Design the rear cover of a small robot servo, 50,000 a year, for dry indoor use. It also carries the free side of the moving bracket. Datum: the outer rear face and the output axis; "behind" means toward the long end.

1. It meets the middle case 11 mm up, on an outline of 39.7 × 19.7 mm, ending 9.9 mm ahead of the axis. The middle case is 17.5 mm wide inside at this seam.
2. Case screws, 1.7 mm, come from the front at 8 mm ahead and 28 mm behind, 7.5 mm each side, and reach 5 mm past the seam.
3. A bracket's 1.7 mm screws enter the rear face by 5 mm, at 13 and 28 mm behind, 7.5 mm each side.
4. A disc with a 6.2 mm bore turns on the axis, from 1.8 to 5.5 mm outside the face, under 12.3 N. A bracket leg slides across its outer face.
5. A 16 mm motor, 19.65 mm behind, comes down to 5.6 mm, its terminals to 3.6 mm.
6. A circuit board, 17.1 mm wide from 10 mm behind to 5.8 mm ahead, rests at 13 mm.
7. A grommet needs a slot 5.8 mm wide in the end wall ahead of the axis, from 7.2 mm up to the seam.

Two sets of screws, a pivot and a board all meet in this 11 mm deep shell, so I mould it in one piece from PA6-GF30, with 1.2 mm walls and a 1.5 mm floor.

- At 28 mm behind the axis the case screws and bracket screws share the same holes. Each goes in 5 mm, so their tips stay 1 mm apart. The corner posts there run straight out through the bevelled edge, to keep plastic round the screws.
- The other two bracket screws get blind bosses, 5.6 mm deep, run into the side walls clear of the motor.
- The pivot is a 6 mm post on a raised pad. It ends 0.1 mm inside the disc's outer face, so the bracket slides past it. A 2.5 mm bore keeps the post from being a thick lump that would sink.
- Four ribs rise 2 mm above the seam. They locate the middle case sideways and carry the board; lengthwise the case screws place it.

The part in CadQuery (millimetres):

```python
"""Rear cover."""

import math
import cadquery as cq

case_length = 40
case_width = 20
axis_to_end = 10
case_x = axis_to_end - case_length / 2
rear_seam, front_seam = 11, 27
corner_r = 1.5
wall, roof = 1.2, 1.5
draft_angle = 0.5
bevel_height, bevel_angle = 1.5, 25
pad_d, pad_height, pad_angle = 13.4, 1.5, 15
rear_inset = (front_seam - rear_seam) * math.tan(math.radians(draft_angle))
rim_wall = 1.1  # of the middle case at the seam, where the ribs fit inside it
post_r = 1.9
lead_in = 0.2
tapping_pilot = 1.4
pilot_depth, boss_r, boss_floor = 5.6, 1.7, 1
rear_square, rear_square_x = 15, -20.5
corner_span = 2 * (case_x - rear_square_x) + rear_square
corners = [(case_x + i * corner_span / 2, j * rear_square / 2) for i in (-1, 1) for j in (-1, 1)]
rear_holes = [(rear_square_x + i * rear_square / 2, j * rear_square / 2) for i in (-1, 1) for j in (-1, 1)]
board_z = 13
rib_xs, rib_thickness, rib_y = (-8.4, 3.4), 1.1, 7.7
notch_width, notch_floor = 5.8, 7.2
disc_thickness = 2.5
disc_edge = 0.3
idler_hub_height = 1.2
idler_post_d = 6
idler_post_bore = 2.5
idler_float = 0.3  # takes up the scatter of the bent bracket
idler_disc_z = -pad_height - idler_float
rear_face = idler_disc_z - idler_hub_height - disc_thickness
idler_post_end = rear_face + 0.1  # ends inside its disc, so that the bracket slides on unsprung
reach = 8  # of the corner pads, out past the two nearest walls


def section(points):
    """A half section (radius, height) revolved about z."""
    return cq.Workplane("XZ").polyline(points).close().revolve(360, (0, 0), (0, 1))


def rounded(length, width, r):
    return cq.Sketch().rect(length, width).vertices().fillet(r)


def case_prism(z, inset, r, height, angle=draft_angle):
    """The case outline extruded up or down, narrowing by the draft as it goes."""
    outline = rounded(case_length - 2 * inset, case_width - 2 * inset, r)
    return cq.Workplane("XY", origin=(case_x, 0, z)).placeSketch(outline).extrude(height, taper=angle)


def pad_centre(x, y):
    """Centre of the pad round a case screw, which runs out past the two nearest walls."""
    return (x + math.copysign(reach / 2 - post_r, x - case_x), y + math.copysign(reach / 2 - post_r, y))


def room_outline(inset):
    """The inside of the case, between its four corner posts."""
    return (
        cq.Sketch()
        .push([(case_x, 0)])
        .rect(case_length - 2 * inset, case_width - 2 * inset)
        .reset()
        .push([pad_centre(x, y) for x, y in corners])
        .rect(reach, reach, mode="s")
        .reset()
        .vertices("not (>X or <X or >Y or <Y)")
        .fillet(post_r)
        .reset()
        .vertices(">X or <X or >Y or <Y")
        .fillet(0.5)
        .reset()
    )


inner_y = case_width / 2 - rear_inset - rim_wall
shoulder_draft = (rear_seam - bevel_height) * math.tan(math.radians(draft_angle))
shoulder_inset = rear_inset + shoulder_draft

cover = case_prism(rear_seam, rear_inset, corner_r, bevel_height - rear_seam)
cover = cover.union(case_prism(bevel_height, shoulder_inset, corner_r - shoulder_draft, -bevel_height, bevel_angle))

# Under the fixed bracket the two corner posts run out through the bevel, and keep 1 mm of wall round its screws
land_limit = case_prism(bevel_height, shoulder_inset, corner_r, -bevel_height)
for x, y in rear_holes[:2]:
    land = (
        cq.Workplane("XY", origin=(*pad_centre(x, y), bevel_height))
        .placeSketch(rounded(reach, reach, post_r))
        .extrude(-bevel_height, taper=draft_angle)
        .intersect(land_limit)
    )
    cover = cover.union(land)

pad = cq.Workplane("XY").circle(pad_d / 2).extrude(-pad_height, taper=pad_angle).faces("<Z").edges().fillet(0.5)
cover = cover.union(pad)

# The room behind the motor and board, cored down into the pad
room = (
    cq.Workplane("XY", origin=(0, 0, rear_seam))
    .placeSketch(room_outline(rear_inset + wall))
    .extrude(roof - rear_seam, taper=draft_angle)
)
pad_core = (
    cq.Workplane("XY", origin=(0, 0, roof))
    .circle(pad_d / 2 - wall)
    .extrude(-pad_height, taper=2 * pad_angle)
)
# Screw bosses, each run into the nearest wall
bosses = (
    cq.Workplane("XY", origin=(0, 0, roof))
    .pushPoints([(x, y + math.copysign(boss_r, y)) for x, y in rear_holes[2:]])
    .slot2D(4 * boss_r, 2 * boss_r, 90)
    .extrude(pilot_depth + boss_floor - roof, taper=draft_angle)
)
cover = cover.cut(room.union(pad_core).cut(bosses))

# Ribs that rise into the middle case, locate it sideways and carry the board
outer_y = inner_y + 0.05
ribs = (
    cq.Workplane("XY", origin=(0, 0, roof))
    .pushPoints([(x, side * (rib_y + outer_y) / 2) for x in rib_xs for side in (-1, 1)])
    .rect(rib_thickness, outer_y - rib_y)
    .extrude(board_z - roof, taper=draft_angle)
)
cover = cover.union(ribs)

# Idler post
post = idler_post_d / 2
cover = cover.union(
    section([
        (0, -pad_height),
        (post + disc_edge, -pad_height),
        (post, -pad_height - disc_edge),
        (post - 0.035, idler_post_end + lead_in),
        (post - lead_in, idler_post_end),
        (0, idler_post_end),
    ])
)
cover = (
    cover.faces("<Z")
    .workplane(origin=(0, 0, 0))
    .cskHole(idler_post_bore, idler_post_bore + 0.2, 90, depth=-idler_post_end - wall)
)

# Notch for the strain relief
notch_bottom = notch_width / 2 - (rear_seam - notch_floor) * math.tan(math.radians(1))
notch = (
    cq.Workplane("YZ", origin=(axis_to_end, 0, 0))
    .polyline([
        (-notch_bottom, notch_floor),
        (notch_bottom, notch_floor),
        (notch_width / 2, rear_seam),
        (-notch_width / 2, rear_seam),
    ])
    .close()
    .extrude(-2 * wall)
)
cover = cover.cut(notch)

# The corner holes take the case screws from the front and the bracket's screws from the rear
# Each is cored by two drafted pins that meet halfway
pin_r = (tapping_pilot - 0.04) / 2
pin_end = pin_r + rear_seam / 2 * math.tan(math.radians(draft_angle))
pins = section([
    (0, 0),
    (pin_end, 0),
    (pin_r, rear_seam / 2),
    (pin_end, rear_seam - lead_in),
    (pin_end + lead_in, rear_seam),
    (0, rear_seam),
])
for x, y in corners:
    cover = cover.cut(pins.translate((x, y, 0)))

pilots = cq.Workplane("XY").pushPoints(rear_holes[2:]).circle(tapping_pilot / 2).extrude(pilot_depth)
mouths = cq.Workplane("XY").pushPoints(rear_holes).circle(tapping_pilot / 2 + lead_in).extrude(2 * lead_in, taper=45)
cover = cover.cut(pilots).cut(mouths)

result = cover
```
